This link joins shoulder and elbow of a six-axis robot arm and houses both joints' drives. Datum: shoulder axis; x toward the elbow axis at 425 mm; y along both axes, with the arm's turning column at y = 0.

- Seams to the neighbours: y = -74 at the shoulder, -57 at the elbow. The drives enter there, toward -y.
- Each drive is 110 mm across to a depth of 37 mm, then 92 mm, and ends at 129 mm. At 37 mm it takes twelve M4 screws on a 102 mm circle and a 3 mm dowel.
- Shaft seal: 112 x 4 mm, from 1 mm deep.
- Plugs at the drives' rear must be reached by finger. Lids: 69 mm, seal 77 mm, three M3 on 56 mm.
- Hose bracket: M4 at (262, -187) and (262, -147), on z = 48.
- Peak torque: 200 N m at each joint.
- Upright, stay within 240 mm of the column's axis.
- 100 a year.

Two barrels and a hollow limb between them form one closed shape, which a cutter cannot reach inside. I sand-cast it in A356 round a single core, with 4 mm walls, and machine only the ends and the bracket's pad.

The barrels are 120 mm across, which leaves 4.7 mm round a drive. In each, a 14 mm thick ring takes the twelve threads and centres the drive in its 92 mm bore. The limb narrows to about 88 mm. With a section modulus of some 21,000 mm³ it sees 9 MPa at 200 N m, so the wall is set by casting and stiffness. Radii of 12 mm blend limb and barrels.

The closed ends have a 48 mm opening, widened by three bays so that a finger reaches the plugs. Rounded edges keep the sweep to 221 mm.

The bracket's pad is a thick spot alone on a thin wall, so each of its ends gets a riser in the mould.

The model, in build123d:

```python
"""Upper arm."""

import math
from dataclasses import dataclass
from build123d import *

UPPER_ARM = 425
J2_Y = -74
J3_Y = -57
SHOULDER_CAP_Y = -217
ELBOW_CAP_Y = -216
FOREARM_BACK = 50
WALL, GAP = 4, 1  # cast wall, and the running gap at each seam
CAP_SEAT = 4
LIP = 10
UPPER_ARM_ROWS = [(0, -207, -112, 55), (55, -210, -110, 55), (110, -210, -113, 52), (165, -209, -118, 48), (220, -209, -122, 45),
                  (275, -211, -123, 44), (325, -213, -119, 46), (375, -213, -102, 52), (425, -208, -76, 57)]
CLAMP_PITCH = 40
CLAMP_W = 14
PAD_DEPTH = 17  # their cast pads run this far into the link


@dataclass(frozen=True)
class Cap:
    d: float
    ring: float  # the seal that shows round it
    pcd: float
    opening: float
    scallop: tuple  # circle and diameter of three bays between the screws, through which a finger reaches the board's plugs

    land = property(lambda cap: cap.pcd / 2 + 3)  # how far it lies on the seat


@dataclass(frozen=True)
class Size:
    """One size of joint. z = 0 is the seam; the output points to +z and the drive lies behind it."""
    name: str
    barrel: float
    band: float  # width of the band, and depth of the socket
    flange: float
    seal: tuple  # outside, width
    reducer: tuple  # outside, bolt circle, front, back
    output: tuple  # the reducer's output ring: outside, bore, bolt circle
    bolt: int
    casing: float
    stator: tuple  # outside, bore, stack
    bearing: tuple  # bore, outside, width, inner ring
    shaft_bore: float
    shaft_seal: tuple  # outside, width
    tube: tuple  # outside, bore
    tube_seal: float  # outside
    tube_bearing: tuple  # outside, inner ring
    brake: tuple  # outside, length, bolt circle
    post: tuple  # circle, length
    board: float
    ring: tuple  # of either encoder: outside, bore, circle of its read head
    bus_r: float  # where the bus plugs in, on the board's back
    plug_r: float  # where motor and brake plug in, on its motor side
    phase: float  # the motor's wires
    pin: tuple  # the socket's spring dowels: diameter, length

    flange_back = property(lambda s: -GAP - s.seal[1])
    rim_bore = property(lambda s: s.output[0] + 2)  # in the reducer's rigid rim, which centres it
    seat = property(lambda s: s.reducer[3] - s.bolt - 1)  # the link's ring, on which the casing lies
    ring_back = property(lambda s: s.seat - 3 * s.bolt - 2)
    wall_back = property(lambda s: s.reducer[3] - 3 - s.bearing[2])
    stack = property(lambda s: s.wall_back - 7)
    shield = property(lambda s: s.stack - s.stator[2] - 7)
    shield_back = property(lambda s: s.shield - s.bearing[2] - 4)
    shield_pcd = property(lambda s: (s.casing - 1 + s.stator[0]) / 2)
    brake_back = property(lambda s: s.shield_back - s.brake[1])
    board_z = property(lambda s: s.shield_back - s.post[1])
    shaft_front = property(lambda s: s.cam[0] - TUBE_SEAL_W - 0.5)
    shaft_end = property(lambda s: s.brake_back - 5)
    board_back = property(lambda s: s.board_z - BOARD_T)
    hub_back = property(lambda s: s.board_z + RING_GAP + RING_T)  # of the motor encoder's hub
    tube_end = property(lambda s: s.board_back - RING_GAP - RING_HUB + 1)
    wire_z = property(lambda s: s.board_back - WIRE_H)
    bearing_seat = property(lambda s: s.bearing[1] / 2 + 0.011)
    nose = property(lambda s: s.bearing[0] - 1)  # both ends of the rotor shaft
    flat = property(lambda s: s.nose / 2 - 0.6)
    cam = property(lambda s: (s.flange_back - 3, s.flange_back - 3 - s.band))  # the wave generator's faces
    socket = property(lambda s: s.barrel - 2 * BAND_T)
    floor = property(lambda s: s.band / 2 + 1)  # of the output flange
    tube_nose = property(lambda s: s.tube[0] - 1)  # its thread, DIN 13-3, passes the seal's lip with 0.3 to spare all round
    tube_tip = property(lambda s: s.floor + TUBE_NUT_H + TUBE_TRAVEL + TUBE_PITCH)
    tube_thread = property(lambda s: (s.floor - 4, s.floor))  # through the output flange, after a plain pilot
    tube_run_out = property(lambda s: s.tube_thread[0] - TUBE_TRAVEL)


BAND_T = 2.5
BOARD_T = 1.6
LARGE = Size("Large", barrel=120, band=12, flange=100, seal=(112, 4), reducer=(110, 102, -10, -32), output=(86, 64, 77), bolt=4, casing=92, stator=(80, 48, 20),
             bearing=(25, 37, 7, 28.8), shaft_bore=19.5, shaft_seal=(32, 4), tube=(17, 14), tube_seal=25, tube_bearing=(23, 18.8), brake=(70, 15, 62), post=(79, 28),
             board=88, ring=(34.5, 20, 27), bus_r=23, plug_r=39.5, phase=2, pin=(5, 14))
WIDE_CAP = Cap(69, 77, 56, 48, (25, 36))
REDUCER_BOLTS = 12
FLANGE_BOLTS = 16
SOCKET_SCREWS = 8
POST_ANGLES = (90, 210, 330)
WIRE_H = 9.8
RING_T, RING_GAP, RING_HUB = 1.6, 1.4, 3.5
TUBE_SEAL_W = 3
TUBE_PITCH = 0.5
TUBE_TRAVEL, TUBE_NUT_H = 1, 3  # the thread sets the output ring's gap so far each way; the pieces between ring and read head stray 0.86 at most
PITCH = {2.5: 0.45, 3: 0.5, 4: 0.7, 5: 0.8, 6: 1, 8: 1.25, 12: 1.75}
CLEAR = {2.5: 2.9, 3: 3.4, 4: 4.5, 5: 5.5, 6: 6.6, 8: 9, 12: 13}
UP, DOWN = (Align.CENTER, Align.CENTER, Align.MIN), (Align.CENTER, Align.CENTER, Align.MAX)
CUT = Mode.SUBTRACT
FLIP = Rot(180, 0, 0)
TO_X = Rot(0, 90, 0)
TO_Y = Rot(-90, 0, 0)


def around(pcd, angles, z=0):
    return [Rot(0, 0, a) * Pos(pcd / 2, 0, z) for a in angles]


def spaced(count, first=0):
    return [first + k * 360 / count for k in range(count)]


def half_section(points):
    """A turned outline through (r, z); a third number rounds that corner, or chamfers it if negative."""
    with BuildSketch(Plane.XZ) as section:
        Polygon(*[p[:2] for p in points], align=None)
        for r, z, size in (p for p in points if len(p) > 2):
            corner = section.vertices().sort_by_distance((r, z, 0))[0]
            fillet(corner, size) if size > 0 else chamfer(corner, -size)
    return section.sketch


def turned(points):
    with BuildPart() as part:
        revolve(half_section(points), Axis.Z)
    return part.part


def bore(d, depth):
    Cylinder(d / 2, depth, align=DOWN, mode=CUT)


def tapped(d, depth):
    """A blind thread, drilled two pitches deeper."""
    bore(d, depth)
    bore(d - PITCH[d], depth + 2 * PITCH[d])


def countersunk(d, depth):
    """For an ISO 10642 head, whose top lies at the location."""
    add(turned([(0, 1), (1.12 * d + 1, 1), (CLEAR[d] / 2, CLEAR[d] / 2 - 1.12 * d), (CLEAR[d] / 2, -depth), (0, -depth)]), mode=CUT)


def point(frame, x=0, y=0, z=0):
    return [round(v, 4) for v in (frame * Pos(x, y, z)).position]


@dataclass(frozen=True)
class Link:
    """A casting that lies in its XY plane: barrels along Y, joined by a loft along X."""
    rows: list
    drives: list  # size, frame, length behind the seam, cap
    socket: tuple  # size, frame, and if it has a barrel of its own its length and cap
    pad: Location  # for a conduit clamp
    blend: float = 0  # between loft and barrels


UPPER_LINK = Link(UPPER_ARM_ROWS, [(LARGE, Pos(0, J2_Y, 0) * TO_Y, J2_Y - SHOULDER_CAP_Y, WIDE_CAP), (LARGE, Pos(UPPER_ARM, J3_Y, 0) * TO_Y, J3_Y - ELBOW_CAP_Y, WIDE_CAP)],
                  None, Pos(262, -167, 48) * Rot(0, 0, 90), 12)


def cap_places(link):
    """The middle of each barrel's closed end, z pointing out, with its cap."""
    ends = [(frame * Pos(0, 0, -length) * FLIP, cap) for size, frame, length, cap in link.drives]
    if link.socket and len(link.socket) > 2:
        ends.append((link.socket[1] * Pos(0, 0, link.socket[2]), link.socket[3]))
    return ends


CLAMP_SCREWS = [Pos(x, 0, 0) for x in (-CLAMP_PITCH / 2, CLAMP_PITCH / 2)]


def cap_screws(cap, z):
    return around(cap.pcd, spaced(3, 90), z)


def reducer_screws(s, z):
    return around(s.reducer[1], spaced(REDUCER_BOLTS, 180 / REDUCER_BOLTS), z)


def radial_screws(s, d):
    return [p * TO_X for p in around(d, spaced(SOCKET_SCREWS, 180 / FLANGE_BOLTS), s.band / 2)]


def radial_pins(s, d):
    """Between the screws; one place stays empty, so that a link goes on in one position only. They carry the torque and the tilting moment; the screws keep the link on."""
    return [p * TO_X for p in around(d, spaced(SOCKET_SCREWS, 3 * 180 / FLANGE_BOLTS)[:-1], s.band / 2)]


def scallops(cap):
    return around(cap.scallop[0], [-a for a in POST_ANGLES])


def dowel_place(s, z):
    return around(s.reducer[1], [180], z)


def limb(rows, wall=0, clear=()):
    """A loft through elliptic sections; with a wall, the room inside it. clear: (x0, x1, y0, y1), the limits of that room near a barrel."""
    with BuildPart() as part:
        for x, y0, y1, half in rows:
            y0, y1, half = y0 + wall, y1 - wall, half - wall
            for x0, x1, low, high in clear:
                if x0 <= x <= x1:
                    y0, y1, half = max(y0, low), min(y1, high), half * math.sqrt((min(y1, high) - max(y0, low)) / (y1 - y0))
            with BuildSketch(Plane.YZ.offset(x)):
                with Locations(((y0 + y1) / 2, 0)):
                    add(Face(Wire(Edge.make_circle(1).transform_geometry(Matrix([[(y1 - y0) / 2, 0, 0, 0], [0, half, 0, 0], [0, 0, 1, 0], [0, 0, 0, 1]])))))
        loft()
    return part.part


def barrel_end(s, cap, end, sign):
    """Outside and inside of a barrel's closed end, which lies at z = end and faces sign."""
    edge = (s.barrel - cap.ring) / 2 - 0.5
    return [(s.barrel / 2, end, edge), (0, end)], [(s.barrel / 2 - WALL, end - sign * LIP, edge - LIP + WALL + 2), (0, end - sign * LIP)]


def clear_of_rings(link):
    limits = []
    for s, frame, length, cap in link.drives:
        x, ring, lip = frame.position.X, point(frame, 0, 0, s.ring_back - 1)[1], point(frame, 0, 0, LIP + 1 - length)[1]
        limits.append((x - s.barrel / 2, x + s.barrel / 2, min(ring, lip), max(ring, lip)))
    return limits


def skin(link):
    """The link's outside as one solid."""
    with BuildPart() as part:
        add(limb(link.rows))
        for s, frame, length, cap in link.drives:
            with Locations(frame):
                add(turned([(0, -GAP), (s.barrel / 2, -GAP), *barrel_end(s, cap, -length, -1)[0]]))
        if link.socket:
            s, frame, *barrel = link.socket
            back = barrel_end(s, barrel[1], barrel[0], 1)[0] if barrel else [(s.socket / 2, s.band + 1), (0, s.band + 1)]
            with Locations(frame):
                add(turned([(0, 0), (s.socket / 2, 0), *([(s.socket / 2, s.band), (s.barrel / 2, s.band)] if barrel else []), *back]))
        if link.blend:
            of = lambda *kinds: [edge for face in part.faces() if face.geom_type in kinds for edge in face.edges()]
            barrels = of(GeomType.CYLINDER, GeomType.TORUS)
            fillet([edge for edge in of(GeomType.BSPLINE) if any(edge.is_same(other) for other in barrels) and edge.bounding_box().size.X > 1], link.blend)
        if link.pad:
            with BuildSketch(Plane(link.pad)):
                SlotOverall(CLAMP_PITCH + CLAMP_W, CLAMP_W)
            extrude(amount=-PAD_DEPTH, taper=-4)
    return part.part


def room(link, stock=0):
    """What the sand core leaves hollow; stock is left on the bores for machining."""
    with BuildPart() as part:
        own_barrel = link.socket and len(link.socket) > 2
        rows = link.rows
        if link.socket and not own_barrel:  # a branch narrows to the socket's shoulder
            throat = link.socket[0].flange / 2 - WALL
            rows = [*rows[:-1], (rows[-1][0] - 3, -throat - WALL, throat + WALL, throat + WALL)]
        add(limb(rows, WALL, clear_of_rings(link) + ([(0, 60, -1000, FOREARM_BACK - LIP - 1)] if own_barrel else [])))
        for s, frame, length, cap in link.drives:
            wide, ring = s.reducer[0] / 2 + 0.3 - stock, s.casing / 2 - stock
            with Locations(frame):
                add(turned([(0, 0), (wide, 0), (wide, s.seat + stock), (ring, s.seat + stock), (ring, s.ring_back), (s.barrel / 2 - WALL, s.ring_back, 2),
                            *barrel_end(s, cap, -length, -1)[1]]))
                with Locations((0, 0, 1 - length + LIP)):
                    Cylinder(cap.opening / 2, LIP + 2, align=DOWN)
        if link.socket:
            s, frame, *barrel = link.socket
            throat = s.flange / 2 - WALL
            back = [(throat, s.band + WALL), (s.barrel / 2 - WALL, s.band + WALL, 2), *barrel_end(s, barrel[1], barrel[0], 1)[1]] if barrel else [(throat - 1, s.band + 6), (0, s.band + 6)]
            with Locations(frame):
                add(turned([(0, -1), (throat - (0 if barrel else 1), -1), *back]))
                if barrel:
                    with Locations((0, 0, barrel[0] - LIP - 1)):
                        Cylinder(barrel[1].opening / 2, LIP + 2, align=UP)
    return part.part


def socket_holes(s):
    with Locations(*radial_screws(s, s.socket - 0.6)):
        countersunk(s.bolt, (s.socket - s.flange) / 2 + 1)
    with Locations(*radial_pins(s, s.socket)):
        bore(s.pin[0], (s.socket - s.flange) / 2 + 1)


link = UPPER_LINK

with BuildPart() as part:
    add(skin(link))
    add(room(link), mode=CUT)
    for s, frame, length, cap in link.drives:
        with Locations(frame):
            add(turned([(0, 0), (s.seal[0] / 2 + 0.5 + GAP, 0), (s.seal[0] / 2, -GAP - 0.5), (s.seal[0] / 2, s.flange_back), (0, s.flange_back)]), mode=CUT)
            with Locations(*reducer_screws(s, s.seat)):
                bore(s.bolt, s.seat - s.ring_back + 0.5)
            with Locations(*dowel_place(s, s.seat)):
                bore(2.98, 5)
    for place, cap in cap_places(link):
        with Locations(place):
            bore(cap.ring, CAP_SEAT)
            with Locations(*scallops(cap)):
                bore(cap.scallop[1], LIP + 0.5)
            with Locations(*cap_screws(cap, -CAP_SEAT)):
                bore(3, LIP - CAP_SEAT + 1)
    if link.socket:
        s, frame = link.socket[:2]
        with Locations(frame):
            add(turned([(0, -1), (s.flange / 2 + 1.5, -1), (s.flange / 2, 0.5), (s.flange / 2, s.band), (0, s.band)]), mode=CUT)
            socket_holes(s)
    if link.pad:
        with Locations(link.pad), Locations(*CLAMP_SCREWS):
            tapped(4, 6)

result = part.part
```
